- Pushes a pallet along a conveyor by one of its cross rungs.
- Datum: the top of the chain, on its centreline.
- Chain: 26 mm wide and 18 mm high. It runs on rollers wider than itself and bends round sprockets.
- Bar: 20 mm square, lying along the top of the chain. Three dogs share each bar. The end dogs run out past the sprockets, where the chain drops away from them, and come back onto it.
- Two of the six dogs also tie the bars to the chains, through hollow pins with 5.1 mm bores, 19.05 mm apart and 9 mm below the datum.
- The rung's lower edge is 29 mm up, and the pallet's deck starts at 61 mm.
- A skid lies 36 mm to one side at the nearest.
- Load: 1.65 kN along the chain when the drive stalls.
- Cement dust.
- 72 a year.

The top is at 54 mm. That gives 25 mm of overlap with the rung and 7 mm under the deck. Only 7.6 mm of the overlap is flat and pushes, from 36.4 to 44 mm up; the rest is rounded or slopes back.

The block is milled from C45, which wears more slowly than mild steel where rungs strike it. A 20.1 mm groove fits over the bar, and two M8 bolts, 38 mm apart, cross both. At worst a stall pushes at the top of the flat, and tips the dog with 1.65 kN x 34 mm = 56 N m, or 1.5 kN on each bolt. Half of the push itself, 0.83 kN, acts at right angles to that and makes it 1.7 kN.

Below the bar, two 8.5 mm legs straddle the chain with 0.5 mm on each side. They keep the bar in line where it is not tied to the chain. They end 3 mm above the rollers, and their mouths flare by 2.5 mm to lead the chain in.

All six have the two 5.1 mm cross holes, so there is only one part to make. The width is 44 mm. The head is 104 mm long on a 64 mm foot.

CAD program (CadQuery, mm):

```python
"""Dog."""

import cadquery as cq

SIDES = (-1, 1)  # both ways from the middle
CLEAR = {5: 5.5, 6: 6.6, 8: 9, 10: 11, 12: 13.5, 14: 15.5, 16: 17.5}
CHAIN_P = 19.05
CHAIN_H = 18
CHAIN_W = 26
DOG_L = 104
DOG_FOOT = 64
DOG_W = 44
DOG_UP = 54
DOG_DOWN = 15
DOG_BOLT = 19
DOG_BAR = 20
DOG_SLOT = CHAIN_W + 1
DOG_LEAD = 2.5
CHAIN_BORE = 5.1


def holes(d, points):
    return cq.Workplane("XZ").pushPoints(points).circle(d / 2).extrude(DOG_W / 2, both=True)


def make_dog():
    """z = 0 is the top of the chain, which the legs straddle; their bevels lead it in at the sprockets."""
    half = [(DOG_SLOT / 2, 0.5), (DOG_SLOT / 2, DOG_LEAD - DOG_DOWN), (DOG_SLOT / 2 + DOG_LEAD, -DOG_DOWN)]
    body = (
        cq.Workplane("XZ")
        .polyline([
            (-DOG_FOOT / 2, -DOG_DOWN),
            (DOG_FOOT / 2, -DOG_DOWN),
            (DOG_L / 2, 34),
            (DOG_L / 2, DOG_UP),
            (-DOG_L / 2, DOG_UP),
            (-DOG_L / 2, 34),
        ])
        .close()
        .extrude(DOG_W / 2, both=True)
        .edges("|Y and (not <Z) and (not >Z)").fillet(12)
        .edges("|Y and <Z").fillet(4)
        .edges("|Y and >Z").fillet(10)
    )
    bar = (
        cq.Workplane("XY", origin=(0, 0, -DOG_DOWN))
        .rect(2 * DOG_L, DOG_BAR + 0.1)
        .extrude(DOG_BAR + DOG_DOWN)
    )
    chain = (
        cq.Workplane("YZ")
        .polyline(half + [(-y, z) for y, z in half[::-1]])
        .close()
        .extrude(DOG_L, both=True)
    )
    return (
        body.cut(bar)
        .cut(chain)
        .cut(holes(CLEAR[8], [(s * DOG_BOLT, DOG_BAR / 2) for s in SIDES]))
        .cut(holes(CHAIN_BORE, [(s * CHAIN_P / 2, -CHAIN_H / 2) for s in SIDES]))  # bolts through two hollow pins of the chain
    )


result = make_dog()
```
